- Holds a stepper motor in line with the screw of a linear slide. Owners must be able to take motor and mount off together and refit them without aligning.
- Datum: screw axis and the end face of the base.
- Base end: 100 wide, from 37 to 17 mm below the axis. Two reamed 6 mm holes with M5 threads behind, 80 apart, 27 below the axis, for shoulder screws with 16 mm shoulders and 10 mm heads.
- NEMA 23 motor: 56.4 mm square, pilot 38.1 x 1.6, four 5.2 mm holes on a 47.14 mm square in a 4.5 mm flange, shaft standing out 21.
- The coupling ends 4 mm short of the base's end face and needs at least 7 mm of shaft.
- Also to accept a NEMA 17 motor: M3 holes on a 31 mm square.
- Up to 38 mm of height above the axis. Motor torque 1.2 N m.
- Yearly need: 2,000.

The shaft fixes the thickness. Of its 21 mm, 4 cross the gap and 7 belong in the coupling, so the plate is 10 mm. Strength isn't an issue: 1.2 N m over 80 mm is 15 N at each screw.

The reamed 6 mm holes for the shoulder screws lie outside the motor body, so their heads stay reachable with the motor on. A 38.15 mm seat, 2 deep, centres the motor. Seat and reamed holes are cut in one set-up, and that replaces any alignment by the owner.

The motor's M5 threads go right through. The lower two face the base, so M5 x 14 screws, which enter 9.5 mm, stay inside the plate. For NEMA 17, M3 clearance holes have counterbores 4 mm deep on the base side, because the base partly covers the lower heads. Only its screws centre that motor.

The outline is 98 x 63 mm and ends 3 mm above the base's underside. It is milled from 15 mm 6061-T6 plate and black anodised.

CAD program (FreeCAD, mm):

```python
"""Motor plate. The base bears on z = 0, the motor on the other face."""

import FreeCAD as App
import Part
from FreeCAD import Vector

CLEAR = {2.5: 2.9, 3: 3.4, 4: 4.5, 5: 5.5}
EDGE, BORE_LEAD = 0.5, 0.3  # edge chamfers and lead-ins
BASE_H = 20
SLOT_PITCH = 20
RAIL_Y = 2 * SLOT_PITCH
AXIS_H = 17
AXIS_Z = BASE_H + AXIS_H
PLATE_W, PLATE_T, PLATE_BOTTOM, PLATE_TOP, PLATE_R, PLATE_BORE = 98, 10, 3, 66, 3, 23
PLATE_SCREW_YS, CORE_Y = (-RAIL_Y, RAIL_Y), BASE_H / 2 - AXIS_Z  # beside the motor, so that plate and motor are put on and taken off as one
FIT_D = 6
NEMA23_HOLES = 47.14
PILOT_SEAT = 38.15
PILOT_SEAT_DEPTH = 2
NEMA17_HOLES, NEMA17_CBORE, NEMA17_CBORE_DEPTH = 31, 6, 4
SIDES = (-1, 1)


def square(size):
    return [(i * size / 2, j * size / 2) for i in SIDES for j in SIDES]


def rims(part, d, *heights):
    """The circular edges of diameter d at the given Z."""
    return [e for e in part.Edges if isinstance(e.Curve, Part.Circle) and abs(2 * e.Curve.Radius - d) < 1e-4 and any(abs(e.Curve.Center.z - z) < 1e-4 for z in heights)]


plate = Part.makeBox(PLATE_W, PLATE_TOP - PLATE_BOTTOM, PLATE_T, Vector(-PLATE_W / 2, PLATE_BOTTOM - AXIS_Z, 0))
plate = plate.makeFillet(PLATE_R, [e for e in plate.Edges if abs(e.CenterOfMass.z - PLATE_T / 2) < 1e-4])

# NEMA 23 pilot
holes = [
    Part.makeCylinder(PLATE_BORE / 2, PLATE_T),
    Part.makeCylinder(PILOT_SEAT / 2, PILOT_SEAT_DEPTH, Vector(0, 0, PLATE_T - PILOT_SEAT_DEPTH)),
]
for x, y in square(NEMA23_HOLES):
    holes.append(Part.makeCylinder(5 / 2, PLATE_T, Vector(x, y, 0)))  # M5
for x in PLATE_SCREW_YS:
    holes.append(Part.makeCylinder(FIT_D / 2, PLATE_T, Vector(x, CORE_Y, 0)))  # H7
    holes.append(Part.makeCone(FIT_D / 2, FIT_D / 2 + BORE_LEAD, BORE_LEAD, Vector(x, CORE_Y, PLATE_T - BORE_LEAD)))
for x, y in square(NEMA17_HOLES):
    holes.append(Part.makeCylinder(CLEAR[3] / 2, PLATE_T, Vector(x, y, 0)))
    holes.append(Part.makeCylinder(NEMA17_CBORE / 2, NEMA17_CBORE_DEPTH, Vector(x, y, 0)))
for hole in holes:
    plate = plate.cut(hole)
plate = plate.removeSplitter()
plate = plate.makeChamfer(EDGE, rims(plate, PILOT_SEAT, PLATE_T))

result = plate
Part.show(result)
```
